Needed: 500 a year of the top deck of a drone's hub, which ties eight arms together and carries the battery and electronics. Dimensions in mm from the centre; arms at 45° steps from +x.
- Arm clamps below, 14 long and 28 wide, at radii 74 and 126, each with two M3 fixings 11 either side of the arm. Outer clamps push up with 2.1 kN in a hard landing.
- 3 mm pins are driven in from above at radius 74.
- Battery tray: M3 at (±45, ±82), 80 N each.
- Circuit board: M3 at x 67 and 105, y -62, -16 and 30.
- Rubber dampers, 6 mm necks: x -105 and -67, y ±25.
- Cover screws, M3: radius 155.5 on the x and y axes; cover tabs end at 163.
- Socket, 13.6 x 25.6, long side tangential: radius 124, 67.5°; M3 screws 36 apart.
- 18 mm grommets: radius 118, at 22.5°, 112.5° and 247.5°.
- A 90 mm round board, with plugs along the arms out to radius 56, is serviced from above.

The access opening shapes this plate. The plugs reach 56 mm out along the eight arms, so I cut an octagon with its flats facing the arms, 57.3 mm from the centre. Board and plugs pass, and 15 mm of metal remains up to the inner studs.

The clamp studs are pressed into 3 mm holes. They then stay put while the hub is stacked, and every nut is reached from below. An outer clamp's 2.1 kN hangs on its two studs. Each tries to shear a ring of π x 3 x 1.52 = 14 mm² out of the sheet, which gives about 75 MPa, so 1.52 mm 6061-T6 will do. Laser cutting makes all the openings in one pass, and the plate is then anodised.

The rim has a radius of 139 mm. Four ears, 16 mm wide, run out to 161.5 mm for the cover's screws, which is lighter than a larger disc. Tray, board, socket and cover points are 4.2 mm holes for pressed-in standoffs and nuts. The pins get 4.5 mm holes for their punch.

The model, in build123d:

```python
"""Upper plate."""

from build123d import *

ARMS = 8
CLAMP_BOLT_Y = 11
STUD_HOLE = 3
INNER_CLAMP_R, OUTER_CLAMP_R = 74, 126
THIN = 1.52
PLATE_R = 139
WINDOW_R, WINDOW_D, LEAD_WINDOWS = 118, 18, (22.5, 112.5, 247.5)  # for the leads of sprayer, antenna and lamp
BAY_R = 62
M4_HOLE = 4.5
CLINCH_HOLE = 4.2
EAR_W, EAR_R = 16, 155.5
TRAY_SCREWS = (90, 164)
SPRAY_AT = (86, -16)
SPRAY_SCREWS = (38, 46)
CONTROL_AT = (-86, 0)
DAMPERS = (38, 50)
DAMPER_NECK = 6
MAIN_ANGLE = 67.5
MAIN_R = 124
MAIN_BODY = (13.6, 25.6)
MAIN_SCREWS = 36
SECTOR = 360 / ARMS


def centre_outline(bolt_hole):
    """The rim, the clamp holes, the way for each root pin's punch, and the socket's seat."""
    with BuildSketch() as sketch:
        Circle(PLATE_R)
        for radius in (INNER_CLAMP_R, OUTER_CLAMP_R):
            with PolarLocations(radius, ARMS), GridLocations(0, 2 * CLAMP_BOLT_Y, 1, 2):
                Circle(bolt_hole / 2, mode=Mode.SUBTRACT)
        with PolarLocations(INNER_CLAMP_R, ARMS):
            Circle(M4_HOLE / 2, mode=Mode.SUBTRACT)
        with PolarLocations(MAIN_R, 1, MAIN_ANGLE):
            RectangleRounded(MAIN_BODY[0] + 0.6, MAIN_BODY[1] + 0.6, 1, mode=Mode.SUBTRACT)
            with GridLocations(0, MAIN_SCREWS, 1, 2):
                Circle(CLINCH_HOLE / 2, mode=Mode.SUBTRACT)
    return sketch.sketch


with BuildPart() as part:
    with BuildSketch():
        add(centre_outline(STUD_HOLE))
        with PolarLocations(EAR_R - EAR_W / 2 - 3, 4):
            RectangleRounded(2 * EAR_W + 2, EAR_W, 5)
        with BuildSketch(mode=Mode.SUBTRACT) as bay:
            RegularPolygon(BAY_R, ARMS, rotation=SECTOR / 2)
            fillet(bay.vertices(), 6)
        for angle in LEAD_WINDOWS:
            with PolarLocations(WINDOW_R, 1, angle):
                Circle(WINDOW_D / 2, mode=Mode.SUBTRACT)
        with PolarLocations(EAR_R, 4):
            Circle(CLINCH_HOLE / 2, mode=Mode.SUBTRACT)
        with GridLocations(*TRAY_SCREWS, 2, 2):
            Circle(CLINCH_HOLE / 2, mode=Mode.SUBTRACT)
        with Locations(SPRAY_AT), GridLocations(*SPRAY_SCREWS, 2, 3):
            Circle(CLINCH_HOLE / 2, mode=Mode.SUBTRACT)
        with Locations(CONTROL_AT), GridLocations(*DAMPERS, 2, 2):
            Circle(DAMPER_NECK / 2, mode=Mode.SUBTRACT)
    extrude(amount=THIN)

result = part.part
```
